When a groove reaches its set depth, this foot lands on the board and stops the plane, taking up to 200 N, sometimes all at one end. It hangs under a 17.9 × 9.8 mm post with two M3 threads 9 mm apart along its length, and moves in a 20 mm space under the plane's body, of which at least 14 mm must remain as travel. From the post's axis, the fence leaves 5.5 mm on one side and 52 mm ahead; on the other side a steel runner stands 16 mm away and a wide cutter passes 9.5 mm away, between 12 mm ahead and 13 mm behind; 40 a year.

A long foot steadies the plane on the board, so it is 90 mm long. One end then carries 200 N at about 34.5 mm from the post's edge. Beside the post the section is 14 × 4 mm, which gives 185 MPa. S355 plate has a factor of 1.9 against yield; ordinary S235 would have only 1.3. At 4 mm thick it leaves 16 mm of travel.

The foot reaches 15 mm towards the runner for a broad seat, 1 mm short of touching. It is notched back to 9 mm beside the post, where the widest cutter passes.

It is laser-cut and blackened. The lower ends are bevelled by 1.5 mm so that they slide onto the board. Two countersunk M3 screws lie flush in the sole.

CAD program (CadQuery, mm):

```python
"""Depth shoe."""

import cadquery as cq

POST_W = 10
SHOE_L = 90
SHOE_T = 4
SHOE_BEVEL = 1.5
SHOE_SCREW_PITCH = 9
SHOE_PLAN = [(-SHOE_L / 2, -POST_W / 2, 2), (SHOE_L / 2, -POST_W / 2, 2), (SHOE_L / 2, 15, 2), (19, 15, 2), (19, 9, 3), (-17, 9, 3),
             (-17, 15, 2), (-SHOE_L / 2, 15, 2)]  # notched for the widest iron
SHOE_SCREW = (3, 10)
SHOE_HOLE = 3.4


def outline(corners, height):
    """The prism inside a list of corners."""
    prism = cq.Workplane("XY").polyline([c[:2] for c in corners]).close().extrude(height)
    for x, y, radius in corners:
        prism = prism.edges(cq.selectors.NearestToPointSelector((x, y, height / 2))).fillet(radius)
    return prism


shoe = (
    cq.Workplane("XY")
    .box(SHOE_L, SHOE_L, SHOE_T, centered=(True, True, False))
    .edges("|Y and <Z")
    .chamfer(SHOE_BEVEL)
    .intersect(outline(SHOE_PLAN, SHOE_T))
)
shoe = (
    shoe.faces("<Z")
    .workplane(origin=(0, 0, 0))
    .rarray(SHOE_SCREW_PITCH, 1, 2, 1)
    .cskHole(SHOE_HOLE, 2 * 1.12 * SHOE_SCREW[0], 90)  # for ISO 10642 heads
)

result = shoe
```
